This is the side wall of a winch drum on the gear side. It keeps the rope on the barrel and carries the torque from a ring gear to that barrel, 139 N m at worst.

Datum is the gear's inner face; distances run toward the rope. The gear is 6 mm thick, with a 94 mm bore, tooth roots at radius 66.4, tips at 72, and six 6.2 mm holes on a 113 mm circle. The barrel, 48.3 mm outside and 36.3 inside, ends at 6.5 mm. A 20 mm hub tube runs through the centre. Rope builds up to radius 43.5 and must not get into the teeth. A pinion 39 mm across, 86.5 mm from the drum's axis, reaches 1 mm past the datum. Other parts on its shaft limit you to radius 73. The drum floats 0.3 mm each way. Outdoors, wet; 20,000 a year.

The gear and the barrel's end lie in different planes, so the flange is a stepped pressing in 2 mm S355, a steel that forms and welds well. It is blanked, formed in one stroke, then trimmed and pierced.

The middle stands 4.5 mm toward the rope. With the sheet's 2 mm, that puts its face on the barrel's end at 6.5 mm. A flat seat from about radius 48 to 61 takes the gear and six 6 mm rivets. The torque puts 139 / 0.0565 / 6 = 410 N on each. The tooth force, 139 / 0.070 / cos 22.6° = 2150 N, adds up to 2150 / 6 = 360 N to the rivet nearest the pinion, which then carries 770 N, a light 27 N/mm² in shear. The rivets' 2.5 mm tails stay 2 mm behind the barrel's end plane.

Outside the seat the sheet steps 2.5 mm away from the gear, which leaves 1.5 mm to the pinion. Flat sheet would run into it. The lip ends at radius 71 and so screens the teeth from the rope.

Slopes and 3 mm inside radii suit the forming. The hub hole is 20.3 mm, for welding. Two 4.5 mm holes drain the barrel when the drum is zinc plated. They are centred at radius 15.8, so they end at 18.05, just inside the barrel's wall, which starts at 18.15. At radius 18.5 the wall would leave only 1.9 mm of each open. Toward the middle, 3.5 mm remains round the hub tube for its weld.

The model, in FreeCAD:

```python
"""Gear flange."""

from math import atan2, cos, radians, sin, tan

import FreeCAD as App
import Part
from FreeCAD import Vector


def polar(radius, angle):
    return Vector(radius * cos(radians(angle)), radius * sin(radians(angle)), 0)


GEAR_Y = 31
RIVETS = 6
RIVET_HOLE = 6.2
RIVET_CIRCLE = 56.5
RIVET_ANGLE = 13
SHEET, BARREL_L = 2, 49
HUB_HOLE = 20.3
GEAR_FLANGE_R = 71
DISH = GEAR_Y - BARREL_L / 2 - SHEET
GEAR_LINE = [(HUB_HOLE / 2, DISH), (41, DISH, 3), (46, 0, 5), (63, 0, 5), (66.5, 2.5, 3), (GEAR_FLANGE_R, 2.5)]
VENT_D, VENT_R, VENT_ANGLES = 4.5, 15.8, (42, 222)  # they drain the barrel in the plating bath, and lie just inside its wall


def upper_line(line):
    """The top of the sheet: each corner moved out along its mitre, with a concentric bend."""
    slopes = [atan2(q[1] - p[1], q[0] - p[0]) for p, q in zip(line, line[1:])]
    points = []
    for p, a, b in zip(line, slopes[:1] + slopes, slopes + slopes[-1:]):
        reach, middle = SHEET / cos((b - a) / 2), (a + b) / 2
        x, y = p[0] - reach * sin(middle), p[1] + reach * cos(middle)
        bend = [p[2] + (SHEET if b < a else -SHEET)] if len(p) == 3 else []
        points.append((x, y, *bend))
    return points


def outline(points):
    """A closed chain of lines; a third number rounds that corner."""
    corners = [Vector(p[0], 0, p[1]) for p in points]
    bends = []
    for i, p in enumerate(points):
        corner = corners[i]
        if len(p) < 3:
            bends.append((corner,))
            continue
        radius = p[2]
        back = (corners[i - 1] - corner).normalize()
        ahead = (corners[(i + 1) % len(corners)] - corner).normalize()
        half = back.getAngle(ahead) / 2
        reach = radius / tan(half)
        middle = corner + (back + ahead).normalize() * (radius / sin(half) - radius)
        bends.append((corner + back * reach, middle, corner + ahead * reach))

    edges = []
    for bend, following in zip(bends, bends[1:] + bends[:1]):
        if len(bend) == 3:
            edges.append(Part.Arc(*bend).toShape())
        edges.append(Part.LineSegment(bend[-1], following[0]).toShape())
    return Part.Wire(edges)


def dished(line):
    profile = Part.Face(outline(line + upper_line(line)[::-1]))
    return profile.revolve(Vector(0, 0, 0), Vector(0, 0, 1), 360)


VENTS = [(polar(VENT_R, a), VENT_D) for a in VENT_ANGLES]
RIVET_PLACES = [polar(RIVET_CIRCLE, RIVET_ANGLE + 360 * k / RIVETS) for k in range(RIVETS)]

result = dished(GEAR_LINE)
for at, d in VENTS + [(place, RIVET_HOLE) for place in RIVET_PLACES]:
    result = result.cut(Part.makeCylinder(d / 2, DISH + SHEET, at))

Part.show(result)
```
